We make a disposable sterile filter for the outlet of a water purifier, 2,000 a year. You design its lower end, where the water leaves. Heights are from the joint with the upper half.

The upper half has a bore of 33.5 mm and a flange 43 mm across, and is polypropylene. The joint must be permanent, free of glue, and hold 6 bar in case a hose gets pinched. Inside, a membrane cartridge 26 mm wide with polypropylene end caps stands 3 mm below the joint and has to be sealed to your part.

Users push on hoses of 6 to 10 mm bore. Alternatively they push on a splash guard with a 12 mm hole, 6 mm deep, whose top sits 13 mm below the joint. It is held by a 9 × 1.5 mm O-ring that only grips. Water must pass at 1.5 l/min.

Both neighbours are polypropylene, so this part is medical polypropylene too and gets spin-welded to them. A 1.5 mm high step centres it in the upper half's bore. The weld flange is 43 mm across. At 6 bar the cap is pushed off with 0.6 × 881 = 530 N, under 1 MPa over the ring. The membrane's end cap is welded to the flat floor inside.

Below is a barb with steps of 10.2, 8.8 and 7.4 mm, so hoses from 6 to 10 mm bore each find one that stretches them. The bore narrows from 7.2 to 3.8 mm toward the tip. That is draft for the core and leaves at least 1.2 mm of wall.

Above the barb, a seat 11.7 mm wide carries the splash guard. Its groove squeezes the O-ring by only 10%, which keeps the push light. The mould splits lengthwise to release steps and groove. The parting line crosses the groove, which does no harm because that ring seals nothing.

CAD program (build123d, mm):

```python
"""Capsule base. Weld flange, seat for the membrane, and a stepped barb for hose of 6 to 10 bore.

The joint with the upper half lies at z = -45, and the tip points down. The bell is the splash guard."""

from build123d import *

CAPSULE_D = 37.5
CAPSULE_WALL = 2
WELD_R = 21.5
WELD_Z = -45
TIP_Z = -78
BELL_Z = -58
BELL_SEAT = 12
BELL_HUB = 6
THIN_GROOVE = 2
BELL_GLAND = 1.35  # this ring only grips, and is squeezed 10%


def spun(*outline):
    """An outline of (r, z), turned about z."""
    return Solid.revolve(Face(Wire.make_polygon([(r, 0, z) for r, z in outline])), 360, Axis.Z)


w, inner = WELD_Z, CAPSULE_D / 2 - CAPSULE_WALL - 0.1
seat, ring_z = BELL_SEAT / 2 - 0.15, BELL_Z - BELL_HUB / 2  # an O-ring in this seat grips the bell
groove = [(r, ring_z + s * THIN_GROOVE / 2) for r, s in ((seat, 1), (BELL_SEAT / 2 - BELL_GLAND, 1), (BELL_SEAT / 2 - BELL_GLAND, -1), (seat, -1))]
barb = [(7, w - 7), (7, BELL_Z), (seat, BELL_Z), *groove, (seat, BELL_Z - BELL_HUB), (4.8, -67),
        (5.1, -67), (4.1, -70.5), (4.4, -70.5), (3.4, -74), (3.7, -74), (3.1, TIP_Z)]
with BuildPart() as base:
    add(spun((inner - 1.5, w + 1.5), (inner, w + 1.5), (inner, w), (WELD_R, w), (WELD_R, w - 3.2),
             (18.5, w - 3.5), (18, w - 5), *barb, (1.9, TIP_Z), (3.6, w - 3), (inner - 1.5, w - 3)))

result = base.part
```
